Each slot of a 330 V motor's stator needs insulation between its copper and the steel, 90,000 pieces a year. The slot runs through a 70 mm stack and lies between radii of 21.5 and 34 mm, widening from 3.7 to 8.1 mm, with 1.4 mm corner radii at its floor and a 2 mm wide mouth toward the bore. The winder feeds in 74 turns of 0.63 mm wire through that mouth by hand, then slides in a wedge 2.7 mm wide and 1 mm thick, which must be kept from falling into the bore. The winding reaches about 120 °C and is soaked in resin.

The liner is a constant section, so it is cut from hot-drawn polyester channel. A formed channel keeps its shape while the slot is wound by hand. PET insulates well, but 120 °C leaves only some 10 K to its usual limit.

The wall is 0.5 mm thick and follows the slot with 0.08 mm of play, so the liner slides in from the end. Two lips turn in across the mouth and leave a 0.8 mm slit, which passes the 0.63 mm wire one turn at a time. The same lips hold the wedge, since it is far wider than the slit. The liner is 76 mm long and stands 3 mm out of the stack at each end, which keeps the wire away from the core's edge where the coils turn.

The model, in FreeCAD:

```python
"""Slot liner. Its lips close the slot's mouth; the wire is fed in between them."""

from math import cos, radians, tan

import FreeCAD as App
import Part
from FreeCAD import Vector

SHEET_T = 0.5
SHEETS = 140
STACK_L = SHEETS * SHEET_T
SLOTS = 18
TOOTH_W = 3.8
SLOT_TOP = 21.5
SLOT_FLOOR = 34
SLOT_CORNER = 1.4
LINER_T = 0.5
LINER_PAST = 3
SLOT_PLAY = 0.08
LINER_SLIT, LINER_TOP = 0.8, SLOT_TOP + SLOT_PLAY + LINER_T
LINER_END = STACK_L / 2 + LINER_PAST


def slot_half(x, inset=0.0):
    """Half the width of the slot that lies along +x, between teeth of even width."""
    angle = radians(180 / SLOTS)
    return x * tan(angle) - (TOOTH_W / 2 + inset) / cos(angle)


def slot_prism(top, inset=0.0):
    floor = SLOT_FLOOR - inset
    points = [Vector(x, hand * slot_half(x, inset), -LINER_END)
              for x, hand in ((top, -1), (floor, -1), (floor, 1), (top, 1))]
    face = Part.Face(Part.makePolygon(points + points[:1]))
    slot = face.extrude(Vector(0, 0, 2 * LINER_END))
    corners = [e for e in slot.Edges
               if e.BoundBox.ZLength > LINER_END and e.CenterOfMass.x > floor - 0.01]
    return slot.makeFillet(SLOT_CORNER - inset, corners)


liner = slot_prism(SLOT_TOP + SLOT_PLAY, SLOT_PLAY)
liner = liner.cut(slot_prism(LINER_TOP, SLOT_PLAY + LINER_T))
slit = Part.makeBox(4 * LINER_T, LINER_SLIT, 2 * LINER_END,
                    Vector(LINER_TOP - 2 * LINER_T, -LINER_SLIT / 2, -LINER_END))
liner = liner.cut(slit).removeSplitter()

result = liner
Part.show(result)
```
